A crane wheel block's hollow body has walls only 9.5 mm thick, and this part backs one of them where a bearing housing of 165 mm sits, taking up to 91 kN away from the rail and 15.7 kN outward through five M10 screws. From the wheel's middle plane, the wall's inner face is at 92.1 mm, the bearing's centre at 81.5 mm with 4.8 mm of travel either way, and the wheel's side reaches 72.3 mm. From the body's rail face and foot, the axle is at 100 and 195 mm, the screws lie on a 185 mm circle at -131.25°, -63.75°, -41.25°, 26.25° and 48.75° from the load's direction, the housing leaves at 138.75° through a corner cut out of the body, up to 136 mm from the rail face and from 146 mm above the foot, and an end plate to be propped lies 356.3 mm from the foot, with screw tips under it at 158 and 260 mm; 400 of this hand a year.

The housing should be held in the plane of its bearing, or the load twists the wall. Plate of 15.88 mm against the wall reaches in to 76.2 mm from the middle plane. That covers the bearing's centre over its whole travel, 76.7 to 86.3 mm, and stays clear of the wheel.

It is S355, plasma cut with stock in the seat, and bored after welding with the wall. The five holes are tapped M10, with a thread length of about one and a half diameters available.

The foot runs from 60 to 235 mm, which leaves the torch room at the body's corners, and has an 8 mm weld bevel on the wheel's side. At the top a tongue from 172 to 235 mm reaches the end plate between the two rows of screw tips. The seat is open toward the housing's way out, 166 wide.

CAD program (FreeCAD, mm):

```python
"""Cheek.

The origin is on the axle, in the face toward the wheel, 76.2 mm from the wheel's middle plane.
x runs away from the rail, y up from the foot and z outward to the wall.
"""

import math

import FreeCAD as App
import Part
from FreeCAD import Vector

BOX_H = 369
FOOT_BEVEL = 8  # weld groove along the foot, on the wheel's side
AXLE_X, AXLE_Z = 100, 195  # from the box's rail face and its foot
SEAT_D = 165  # H7
MOUTH_W, MOUTH_AT, MOUTH_L = 166, 8, 200  # opens each seat toward the cut-away corner, so that the wheel set leaves whole
CHEEK_T, CHEEK_H, CHEEK_X, CHEEK_Z = 15.88, 330, 148, 138  # 5/8 in plate inside each wall, in the bearing's plane
CHEEK_NOSE, CHEEK_CHIN, CHEEK_TOE, CHEEK_BACK = 26, 112, 60, 235  # its edges stand clear of the box's corners, for the torch
TONGUE_X = 172  # from here back the cheek props the diaphragm, between the sweep screws
DIAPHRAGM_T = 12.7
SCREW_D = 10
HOUSING_TURN = -52.5
BOLT_PCD, PAIR_STEP, PAIR_SPREAD = 185, 90, 22.5
BOLT_ANGLES = [pair * PAIR_STEP + side * PAIR_SPREAD / 2 for pair in (-1, 0, 1) for side in (-1, 1)]
SCREW_ANGLES = [HOUSING_TURN + a for a in BOLT_ANGLES[1:]]  # the first hole lies over the cut-away corner
MOUTH_ANGLE = SCREW_ANGLES[-1] + 90  # square to the line through the end screws


def polar(r, angle):
    return Vector(r * math.cos(math.radians(angle)), r * math.sin(math.radians(angle)), 0)


def seat_holes():
    return [polar(BOLT_PCD / 2, a) for a in SCREW_ANGLES]


def seat():
    """The room of a barrel and its way out, about the axle."""
    r = MOUTH_W / 2
    end = MOUTH_AT + MOUTH_L
    arc = Part.Arc(Vector(MOUTH_AT, r, 0), Vector(MOUTH_AT - r, 0, 0), Vector(MOUTH_AT, -r, 0)).toShape()
    sides = Part.makePolygon([Vector(MOUTH_AT, -r, 0), Vector(end, -r, 0), Vector(end, r, 0), Vector(MOUTH_AT, r, 0)])
    mouth = Part.Face(Part.Wire([arc] + sides.Edges)).extrude(Vector(0, 0, CHEEK_T))
    room = Part.makeCylinder(SEAT_D / 2, CHEEK_T).fuse(mouth)
    return room.rotated(Vector(0, 0, 0), Vector(0, 0, 1), MOUTH_ANGLE)


def cheek_outline():
    top = BOX_H - DIAPHRAGM_T
    points = [(CHEEK_TOE, 0), (CHEEK_BACK, 0), (CHEEK_BACK, top), (TONGUE_X, top), (TONGUE_X, CHEEK_H), (CHEEK_X, CHEEK_H),
              (CHEEK_X, CHEEK_Z), (CHEEK_NOSE, CHEEK_Z), (CHEEK_NOSE, CHEEK_CHIN)]
    points = [Vector(x - AXLE_X, z - AXLE_Z, 0) for x, z in points]
    return Part.Face(Part.makePolygon(points + points[:1]))


cheek = cheek_outline().extrude(Vector(0, 0, CHEEK_T)).cut(seat())

bevel = Part.Face(Part.makePolygon([
    Vector(-CHEEK_BACK, -AXLE_Z, 0),
    Vector(-CHEEK_BACK, FOOT_BEVEL - AXLE_Z, 0),
    Vector(-CHEEK_BACK, -AXLE_Z, FOOT_BEVEL),
    Vector(-CHEEK_BACK, -AXLE_Z, 0),
]))
cheek = cheek.cut(bevel.extrude(Vector(2 * CHEEK_BACK, 0, 0)))

for hole in seat_holes():
    cheek = cheek.cut(Part.makeCylinder(SCREW_D / 2, CHEEK_T, hole))

result = cheek.removeSplitter()
Part.show(result)
```
